- The left half of a toy monkey's muzzle, seen between the eyes. A mirrored half meets it on the face's middle line.
- Hangs under the head's tray from a 4 mm hole. Datum: the hole's centre at the tray's underside, 3.8 mm left of the middle line.
- The muzzle should come down nearly to the eyes' lower edge, 21.4 mm below the datum.
- The left eye's stalk begins 9.4 mm outboard of the datum, and the eyes' backs lie 10 mm in front of it.
- No load in use. A child pushes it in with about 35 N.
- Seen from the front, handled often. Yearly need: 100,000.

Nothing pulls on this piece, so looks and a clean push fit decide it. I mould it in ABS as a shell: a 1.5 mm front wall, 1.2 mm sides, open at the back where nobody looks.

It drops 20.3 mm, a millimetre short of the eyes' lower edge. From a narrow bridge at the top it flares at the bottom to 6.3 mm outboard of the peg, which leaves 3 mm sideways to the eye's stalk. The inner side stops 0.05 mm short of the middle line, so the two halves close up without forcing each other apart. Near the bottom it steps back, and the pair shows a notch there.

The front stands 4.6 mm ahead of the peg, well behind the eyes. The peg on top has crush ribs, so it holds without glue. A plain 4 mm peg, 3 mm long, points down from the lower edge.

The model, in FreeCAD:

```python
"""Left nose."""

import FreeCAD as App
import Part
from FreeCAD import Vector
from math import cos, radians, sin, tan

HOLE = 4.0
WALL = 1.5
DRAFT = 1.0
CORE_DRAFT = 0.6
LEAD = 0.3
PEG_L = 4.4
CRUSH = 0.16
PIN_PLAY = 0.1  # how much thinner the top peg's core is than its hole
SHAFT = (0, 0)
NOSE_AT = (3.8, -22.3)
NOSE_L = 20.3


def polar(origin, radius, angle):
    return origin[0] + radius * cos(radians(angle)), origin[1] + radius * sin(radians(angle))


def outline(corners, z, inset=0.0):
    """A wire at z through counterclockwise corners (x, y), or (x, y, radius) where they are rounded, moved inwards by inset."""
    runs = []
    for before, corner, after in zip(corners[-1:] + corners[:-1], corners, corners[1:] + corners[:1]):
        p = Vector(corner[0], corner[1], z)
        a = (Vector(before[0], before[1], z) - p).normalize()
        b = (Vector(after[0], after[1], z) - p).normalize()
        half, middle = a.getAngle(b) / 2, (a + b).normalize()
        side = 1 if b.cross(a).z > 0 else -1  # -1 at an inner corner
        p = p + middle * (side * inset / sin(half))
        if len(corner) == 2:
            runs.append([p])
            continue
        radius = corner[2] - side * inset
        runs.append([p + a * (radius / tan(half)), p + middle * (radius / sin(half) - radius), p + b * (radius / tan(half))])
    edges = []
    for run, following in zip(runs, runs[1:] + runs[:1]):
        if len(run) == 3:
            edges.append(Part.Arc(*run).toShape())
        if (following[0] - run[-1]).Length > 1e-6:
            edges.append(Part.LineSegment(run[-1], following[0]).toShape())
    return Part.Wire(edges)


def prism(corners, z0, z1, taper=DRAFT):
    """The outline drawn from z0 to z1, narrowing on its way."""
    inset = abs(z1 - z0) * tan(radians(taper))
    return Part.makeLoft([outline(corners, z0), outline(corners, z1, inset)], True, True)


def slab(corners, z0, z1, parting):
    """A body that is drafted both ways from its parting plane."""
    return prism(corners, parting, z0).fuse(prism(corners, parting, z1)).removeSplitter()


def peg(start, way, radius, tip, length, lead, sunk):
    """A round peg that narrows to the radius tip over its last lead."""
    shank = Part.makeCylinder(radius, length - lead + sunk, start - way * sunk, way)
    end = Part.makeCone(radius, tip, lead, start + way * (length - lead), way)
    return shank.fuse(end).removeSplitter()


def ribbed_peg(start, way, hole=HOLE, length=PEG_L, sunk=0.0, taper=0.0):
    """A peg that a hand presses in with some 35 N: its eight-sided core is clear of the hole even at the moulding's limits, and only four ribs crush"""
    crest, core = (hole + CRUSH) / 2, (hole - PIN_PLAY) / 2
    ribbed = prism([polar(SHAFT, core, 22.5 + 45 * k) for k in range(8)], -sunk, length, taper)
    ribbed = ribbed.fuse(prism([polar(SHAFT, crest, 90 * k) for k in range(4)], -sunk, length, taper / 2))
    ribbed = ribbed.common(peg(Vector(0, 0, 0), Vector(0, 0, 1), crest + 0.1, 0.9 * core - LEAD / 2, length, 3 * LEAD, sunk))
    place = App.Placement(start, App.Rotation(Vector(0, 0, 1), way))
    return ribbed.removeSplitter().transformed(place.toMatrix())


def make_right_nose():
    """Half of the muzzle between the eyes, drawn from the front; its peg points up at the origin."""
    x = NOSE_AT[0] - 0.05
    shape = [(-x, 0), (-x, -17.5), (-1.2, -18), (-0.2, -NOSE_L), (7, -NOSE_L, 0.8), (4, -16, 1), (3.3, 0)]
    hollow = [(1.2 - x, -1.2, 0.5), (1.2 - x, -16.4, 0.5), (-0.3, -16.9), (0.7, 1.2 - NOSE_L), (4.6, 1.2 - NOSE_L, 0.3), (2.8, -16.3),
              (2.1, -1.2, 0.5)]
    part = slab(shape, -2.6, 4.6, 0)
    part = part.cut(prism(hollow, -2.6, 4.6 - WALL))
    part = part.fuse(ribbed_peg(Vector(0, 0, 0), Vector(0, 1, 0), sunk=0.3, taper=CORE_DRAFT))
    part = part.fuse(peg(Vector(3.4, -NOSE_L, 0), Vector(0, -1, 0), HOLE / 2, HOLE / 2 - LEAD, 3, LEAD, 0.3))
    return part.removeSplitter()


piece = make_right_nose()

result = piece.mirror(Vector(0, 0, 0), Vector(1, 0, 0))
Part.show(result)
```
